Four of these hold a 5 mm steel bracket to the face of a slotted aluminium profile on an outdoor cleaning robot. The bracket has 5.5 mm holes. Behind it the slot nut's M5 thread begins 5.3 mm below the bracket's face and ends at 9.7 mm, and the slot's floor is at 11.1 mm. A bolt on the bracket pushes it back below the profile's edge with about 170 N, which tries to lever the upper two off with some 65 N each. Dealers must be able to undo them with ordinary hand tools and buy replacements locally. Spray reaches them daily. That makes 800 a year.

Dealers should find this in any fastener shop, so I take a standard ISO 7380 button head screw, M5 × 10, in stainless. Such screws are cold-headed and thread-rolled by the million, and nothing here justifies a special.

The slot fixes the length. The screw must pass the nut's last thread at 9.7 mm and stay off the floor at 11.1 mm. At 10 mm it uses the whole nut and stops 1.1 mm short of the floor, so it clamps the bracket and doesn't jack the nut away.

The load is small: 65 N on the 14.2 mm² of an M5 thread is under 5 MPa.

The head is 9.5 mm across, which leaves a 2 mm ring of contact round the 5.5 mm hole without a washer. It is 2.75 mm high and takes a 3 mm hexagon key. The tip is chamfered to find the nut inside the slot.

The part in CadQuery (millimetres):

```python
"""Height bracket screw."""

import math

import cadquery as cq


def hexagon(across, z=0):
    return cq.Workplane("XY", origin=(0, 0, z)).polygon(6, across / math.cos(math.pi / 6))


BUTTON_HEAD = {3: (5.7, 1.65, 2), 4: (7.6, 2.2, 2.5), 5: (9.5, 2.75, 3), 6: (10.5, 3.3, 4)}  # ISO 7380: head, height, key
BUTTON_SCREWS = {"Lug": (5, 12), "Fork": (5, 12), "Height plate": (5, 10), "Height bracket": (5, 10), "Stay": (6, 12), "Strip": (4, 12),
                 "Plate": (6, 16), "Tie": (6, 16), "Pan": (5, 8), "Tray": (5, 20), "Drive": (6, 16), "Axle": (5, 10), "Block": (5, 12),
                 "Rear bracket": (4, 8), "Control box": (4, 8), "Control cover": (4, 10), "Hinge": (4, 8), "Lid hinge": (4, 8), "Latch": (4, 8), "Catch": (3, 6), "Sensor": (3, 8),
                 "Board": (3, 6), "Pedestal": (5, 16), "Unit": (6, 12), "Hub": (5, 16), "End cover": (3, 8), "Brush motor": (4, 20), "Guard": (4, 16), "Clip": (4, 12),
                 "Plug": (4, 10), "Saddle": (4, 16), "Nozzle bracket": (4, 10)}


def shank(d, length):
    return [(d / 2 - 0.1 * d, -length), (d / 2, 0.1 * d - length), (d / 2, 0)]


def make_button_screw(d, length):
    head, high, key = BUTTON_HEAD[d]
    return (
        cq.Workplane("XZ")
        .polyline([(0, -length), *shank(d, length), (head / 2, 0), (head / 2, 0.15 * high),
                   (0.39 * head, 0.62 * high), (0.62 * key, high), (0, high)])
        .close()
        .revolve(360, (0, 0), (0, 1))
        .cut(hexagon(key, high).extrude(-0.6 * high))
    )


result = make_button_screw(*BUTTON_SCREWS["Height bracket"])
```
